This shaft drives a mower's two opposed knives at 900 rpm with 50 Nm, 60 Nm at peak, 60 shafts a year. Measured along its axis from the plane midway between the knives, two eccentrics with 25 mm bores fill −24 to 24 mm and share one 8 × 7 × 40 mm key, with opposite rod forces of 2 kN at ±11 mm; two 6205 ball bearings sit at 40 to 55 and 75 to 90 mm. A sleeve with a 25 mm bore and an 8 × 7 × 22 mm key joins it from 91.2 mm on to the motor's shaft, which begins at 120 mm, and the eccentrics must be held firmly lengthwise.

The two rod forces form a couple of 2 kN × 22 mm = 44 Nm, which bends the overhung end at every turn. At the keyway, counting only a 21 mm core, that gives 48 MPa in bending and 28 MPa in torsion. Heat-treated 42CrMo4 leaves room for the keyway's notch effect and for fatigue.

The shaft is turned at about 25 mm throughout, with one 32 mm collar from 24 to 40 mm. The collar stops the eccentrics on one side and the first bearing on the other. A circlip groove at 90 mm holds the second bearing.

The lower end stops 0.3 mm short of the eccentrics and has an M10 thread 20 mm deep, so a screw and washer clamp them against the collar. The upper end stops at 118 mm, 2 mm before the motor's shaft.

Both keyways are 4 mm deep and on the same side, so they are milled in one holding.

The model, in OpenSCAD:

```openscad
// Crankshaft.

$fn = 96;
eps = 0.01;

PITCH = 1.5;  // of the M10 thread
BEARING_D = 25;
BEARING_W = 15;
CRANK_BEARING_ZS = [40, 75];
CRANK_TOP = 118;
KEY_W = 8;
KEY_SEAT = 4;
ROD_BOSS_T = 23;

CRANK_END = 1 + ROD_BOSS_T;
CRANK_CLIP_Z = CRANK_BEARING_ZS[1] + BEARING_W;
ECCENTRIC_KEY = [0, 40];  // middle and length
COUPLING_KEY = [CRANK_TOP - 13, 22];

r = BEARING_D / 2;
slip = r - 0.02;
bottom = 0.3 - CRANK_END;
chamfer = 1;

// How deep the core drill of a blind thread runs at full diameter.
function core_depth(depth) = depth + 3 * PITCH;

// Blind thread along +z, with the core hole and the drill's point below it.
module tap_blind(d, depth) {
    core = (d - PITCH) / 2;
    floor_z = core_depth(depth);
    rotate_extrude()
        polygon([
            [0, -eps], [d / 2, -eps], [d / 2, depth], [core, depth],
            [core, floor_z], [0, floor_z + 0.6 * core]
        ]);
}

// Round-ended key seat, cut into the +y side of the shaft.
module key_seat(z, length) {
    translate([0, r + eps, z])
        rotate([90, 0, 0])
            linear_extrude(KEY_SEAT + eps)
                hull()
                    for (s = [-1, 1])
                        translate([0, s * (length - KEY_W) / 2])
                            circle(d = KEY_W);
}

module shaft() {
    rotate_extrude()
        polygon([
            [0, bottom],
            [slip - chamfer, bottom],
            [slip, bottom + chamfer],
            [slip, CRANK_END],
            [16, CRANK_END],
            [16, CRANK_BEARING_ZS[0]],
            [r, CRANK_BEARING_ZS[0]],
            [r, CRANK_CLIP_Z],
            [11.95, CRANK_CLIP_Z],
            [11.95, CRANK_CLIP_Z + 1.3],
            [slip, CRANK_CLIP_Z + 1.3],
            [slip, CRANK_TOP - chamfer],
            [slip - chamfer, CRANK_TOP],
            [0, CRANK_TOP]
        ]);
}

difference() {
    shaft();
    translate([0, 0, bottom]) tap_blind(10, 20);
    for (key = [ECCENTRIC_KEY, COUPLING_KEY])
        key_seat(key[0], key[1]);
}
```
